Two short gear shafts in a robot's wrist each need a bearing holder that is bolted on from outside. One design serves both places. Datum: the joint face, outward positive.

1. Joint: a 50 mm bore, 22 mm deep, and four M5 threads on a 62 mm circle.
2. Shaft bearing: 17 x 40 x 12 mm, from -11 to +1 mm, held both ways. The shaft leaves outward at 22 mm diameter.
3. In one place the sleeve also carries the tilting hand, through a bearing of 75 x 95 x 10 mm at 14 to 24 mm. A lip seal of 72 x 90 x 8 mm lies at 6 to 14 mm. The sleeve is pushed into that seal from outside.
4. In the other place it stands in an 81 mm bore. In both, a gear turns from 34 mm outward.
5. Hand load: 3 kN, swinging ±125°.
6. 600 a year.

The seal sets the order of the diameters. The sleeve enters it inner end first, so a cone from 70 to 72 mm opens the lip. The 72 mm track follows, and only then the 75 mm journal, which never touches the lip. An 80 mm collar stops the large bearing and still fits the 81 mm bore.

A 49.95 mm pilot, 17 mm long, centres the sleeve. Inside, the shaft bearing slides by hand into a 40.02 mm bore, between a shoulder and a circlip groove. Beyond it the bore is 34 mm, which clears the shaft.

The four screws sit in counterbores, with 20 mm under their heads. Those pockets leave 1.75 mm of wall under the outer part of the journal. The thinnest place is the cone's 70 mm end, where the 5.5 mm screw holes leave 1.25 mm.

C45 is turned and drilled. The track is induction-hardened, then ground together with the journal. The second place needs neither, but one part number spares a second set-up and a second spare.

The model, in build123d:

```python
"""Gear sleeve. Its z runs outward; the joint face, the brief's datum, is at z = 52."""

import math
from collections import namedtuple
from build123d import *

Thread = namedtuple("Thread", "pitch drill clear head key")  # ISO 261 coarse threads, ISO 4762 heads
METRIC = {3: Thread(0.5, 2.5, 3.4, 5.5, 2.5), 4: Thread(0.7, 3.3, 4.5, 7, 3), 5: Thread(0.8, 4.2, 5.5, 8.5, 4), 6: Thread(1, 5, 6.6, 10, 5),
          8: Thread(1.25, 6.8, 9, 13, 6), 10: Thread(1.5, 8.5, 11, 16, 8), 12: Thread(1.75, 10.2, 13.5, 18, 10),
          16: Thread(2, 14, 17.5, 24, 14), 20: Thread(2.5, 17.5, 22, 30, 17)}
SPOT_FACE = {5: 9.5, 6: 11, 8: 15, 10: 18, 12: 22, 16: 28, 20: 42}
BEARINGS = {6000: (10, 26, 8), 6901: (12, 24, 6), 6902: (15, 28, 7), 6903: (17, 30, 7), 6203: (17, 40, 12), 6804: (20, 32, 7), 6205: (25, 52, 15),
            16006: (30, 55, 9), 6908: (40, 62, 12), 6909: (45, 68, 12), 6009: (45, 75, 16), 6910: (50, 72, 12), 6812: (60, 78, 10),
            6815: (75, 95, 10), 6838: (190, 240, 24)}  # all of clearance C3
JOURNAL = {number: bore + 0.01 for number, (bore, _, _) in BEARINGS.items()}  # k5
FREE_SEAT = {number: outside + 0.02 for number, (_, outside, _) in BEARINGS.items()}  # G7: the outer ring slides in by hand
Circlip = namedtuple("Circlip", "d t groove slot width lug")
SLEEVE_CLIP = Circlip(40, 1.75, 42.5, 1.85, 3.9, 5.8)
SUPPORT_SEAL = (72, 90, 8)
Key = namedtuple("Key", "w h length sunk")  # DIN 6885 A
TWIST_KEY = Key(5, 5, 20, 3)
PLAY = 0.05
STEP = 0.5  # lead-in of turned pieces
Teeth = namedtuple("Teeth", "module count backlash")
Mitre = namedtuple("Mitre", "teeth width front hub collar back bore key")  # front and back: from the cones' apex
TWIST_MITRE = Mitre(Teeth(2.5, 18, 0.2), 9, 18.5, 28, 21, 41, 17, TWIST_KEY)


def circle(place, pcd, angles):
    """Places on a circle: at these angles, or so many at even steps."""
    angles = [360 * (k + 0.5) / angles for k in range(angles)] if isinstance(angles, int) else angles
    return [place * Rot(0, 0, a) * Pos(pcd / 2, 0) for a in angles]


HEAD_Y = 52
SLEEVE_PILOT, SLEEVE_SCREWS, SLEEVE_GRIP = 50, (62, 4), 20
SUPPORT_Y = 66
CROSS_SHOULDER = TWIST_MITRE.back + BEARINGS[6203][2]
GEAR_SLEEVE = (35, [(SLEEVE_PILOT - PLAY, HEAD_Y), (SUPPORT_SEAL[0] - 2, SUPPORT_SEAL[0], 55), (SUPPORT_SEAL[0], SUPPORT_Y - STEP), (JOURNAL[6815], 76), (80, 80)],
               [(FREE_SEAT[6203], CROSS_SHOULDER), (34, 80)])


def shape(corners):
    """A face through corners (x, y) or (x, y, radius)."""
    points, edges, ends = [Vector(*c[:2]) for c in corners], [], []
    for k, corner in enumerate(corners):
        before, after = (points[k - 1] - points[k]).normalized(), (points[(k + 1) % len(points)] - points[k]).normalized()
        back = corner[2] / math.tan(math.radians(before.get_angle(after)) / 2) if corner[2:] else 0
        ends.append((points[k] + before * back, points[k] + after * back))
        if back:
            edges.append(Edge.make_tangent_arc(ends[k][0], -before, ends[k][1]))
    edges += [Edge.make_line(a[1], b[0]) for a, b in zip(ends, ends[1:] + ends[:1]) if (a[1] - b[0]).length > 1e-6]
    face = Face(Wire(edges))
    return face if face.normal_at().Z > 0 else -face


def section(corners):
    """A half section (radius, z) to revolve about Z."""
    return shape(corners).moved(Plane.XZ.location)


def steps(start, runs):
    """(radius, z) along runs (diameter, end) and cones (diameter, diameter, end)."""
    points = []
    for run in runs:
        points += [p for p in ((run[0] / 2, start), (run[-2] / 2, run[-1])) if p not in points[-1:]]
        start = run[-1]
    return points


def turned_corners(start, outside, inside, lead=STEP):
    """The half section of a turned piece, anticlockwise, with a lead-in on each square edge."""
    inner, end = steps(start, inside), outside[-1][-1]
    if not inner or inner[-1][1] < end:
        inner += [(0, inner[-1][1] if inner else start), (0, end)]
    points, corners = [Vector(*p) for p in steps(start, outside) + inner[::-1]], []
    for before, point, after in zip(points[-1:] + points, points, points[1:] + points[:1]):
        a, b = before - point, after - point
        size = min(lead, a.length / 3, b.length / 3) if point.X and abs(a.dot(b)) < 1e-6 and a.cross(b).Z < 0 else 0
        corners += [point + a.normalized() * size, point + b.normalized() * size] if size else [point]
    return [(p.X, p.Y) for p in corners]


def turned(*sizes):
    return section(turned_corners(*sizes))


def spun(corners, place=Location()):
    return Solid.revolve(section(corners), 360, Axis.Z).moved(place)


class SpotFaced(BasePartObject):
    """A screw's clearance hole, down from the face that its head bears on, and the room for that head."""

    def __init__(self, size, depth, above):
        r, head = METRIC[size].clear / 2, SPOT_FACE[size] / 2
        super().__init__(spun([(0, above), (0, -depth), (r, -depth), (r, 0), (head, 0), (head, above)]), mode=Mode.SUBTRACT)


def grooved_piece(sizes, grooves):
    """grooves: (diameter of the rim, diameter of the floor, from, to)."""
    with BuildPart() as piece:
        revolve(turned(*sizes))
        for rim, floor, start, end in grooves:
            add(ring(*sorted((2 * rim - floor, floor)), start, end), mode=Mode.SUBTRACT)
    return piece.part


def clip_groove(clip, face, side):
    """The groove of a circlip that lies on this side of a bearing's face."""
    return clip.d, clip.groove, *sorted((face, face + side * clip.slot))


SLEEVE_GROOVES = [clip_groove(SLEEVE_CLIP, TWIST_MITRE.back, -1)]


def ring(bore, outside, z0, z1):
    with BuildPart() as part:
        revolve(section([(bore / 2, z0), (outside / 2, z0), (outside / 2, z1), (bore / 2, z1)]))
    return part.part


with BuildPart() as sleeve:
    add(grooved_piece(GEAR_SLEEVE, SLEEVE_GROOVES))
    with Locations(*circle(Pos(0, 0, HEAD_Y + SLEEVE_GRIP), *SLEEVE_SCREWS)):
        SpotFaced(5, SLEEVE_GRIP, 10)

result = sleeve.part
```
